Design the piece that lets one nut set the bearings of an upright hinge without squeezing the arm's yoke. Measure down from the back face of the lower bearing's inner ring. A pin of 49.98 runs through everything. A shaft seal for 60 mm, 8 wide, sits in the first 10 mm. The yoke's lower boss runs from 15 to 85 and is bored 60. The pin's full diameter ends at 83; below that come a washer, 60 across, and an M20 nut. The boss leans on the pin with up to 14 kN sideways. Nothing here turns against the inner ring, but the seal's lip rubs all day in a dusty room. One hinge of this size per machine, 120 machines a year.

The nut has to push on the bearing's inner ring and on nothing else, so I make a plain bush that slides through the boss. It is 87 long, which leaves it 2 mm proud of the boss and 4 mm beyond the end of the pin's full diameter. The washer therefore lands on the bush first, and the nut has room to take up play.

The outside is 59.95. That slides in the 60 bore and is also the track for the seal's lip. The bore is 50 on the 49.98 pin. The wall is then 5 mm, and 14 kN over 70 x 50 presses it with only 4 MPa.

It is turned from C45 tube. As turned, the steel is too soft and its feed marks are too rough for a lip that rubs in dust. So the outside is induction hardened to 55 HRC, about 1 deep, over the last 10 mm at each end, and the bush fits either way up. Then the bore is finished, and the outside is ground on a mandrel in that bore so that the lip runs true. The two hardened lands are plunge-ground to Ra 0.2 to 0.8, which leaves no spiral. A radius of 1 round the outside of both ends, polished after the grinding, leads it into the boss and past the lip. A chamfer of 0.5 would start at 58.95, and the free lip of a seal for 60 is about as narrow as that or narrower, so the corner could nick it. The radius starts at 57.95. That is enough here, because the bush comes at the lip from the seal's closed back.

The model, in FreeCAD:

```python
"""Swing bush. It stands on its lower end, where the washer bears, at z = 0; the inner ring's back face is at z = 87."""

import FreeCAD as App
import Part
from FreeCAD import Vector

A1 = dict(pin=50, seal=60, low_l=70)  # bearing 32010
CONE_IN = 10
HINGE_GAP, BUSH_OUT = 5, 2
EDGE = 0.5  # lead-in at the bore's ends
LIP_R = 1  # round the outside of both ends, polished: it passes the seal's lip without nicking it
RUN_PLAY = 0.05


def half_section(points):
    """Radius and height, to be revolved about Z."""
    corners = [Vector(r, 0, z) for r, z in points]
    return Part.Face(Part.makePolygon(corners + corners[:1]))


def ring_section(bore, outside, length, edge=EDGE):
    a, b = bore / 2, outside / 2
    return half_section([(a + edge, 0), (b, 0), (b, length), (a + edge, length), (a, length - edge), (a, edge)])


SEAL_RING_L = CONE_IN + HINGE_GAP


def adjuster_l(swivel):
    """A bush that slides in the lower boss, so that the nut sets the bearings and doesn't bend the yoke."""
    return SEAL_RING_L + swivel["low_l"] + BUSH_OUT


section = ring_section(A1["pin"], A1["seal"] - RUN_PLAY, adjuster_l(A1))
bush = section.revolve(Vector(0, 0, 0), Vector(0, 0, 1), 360)
circles = [e for e in bush.Edges if isinstance(e.Curve, Part.Circle)]
circles.sort(key=lambda e: e.Curve.Radius)
bush = bush.makeFillet(LIP_R, circles[-2:])  # the two outer corners

result = bush
Part.show(result)
```
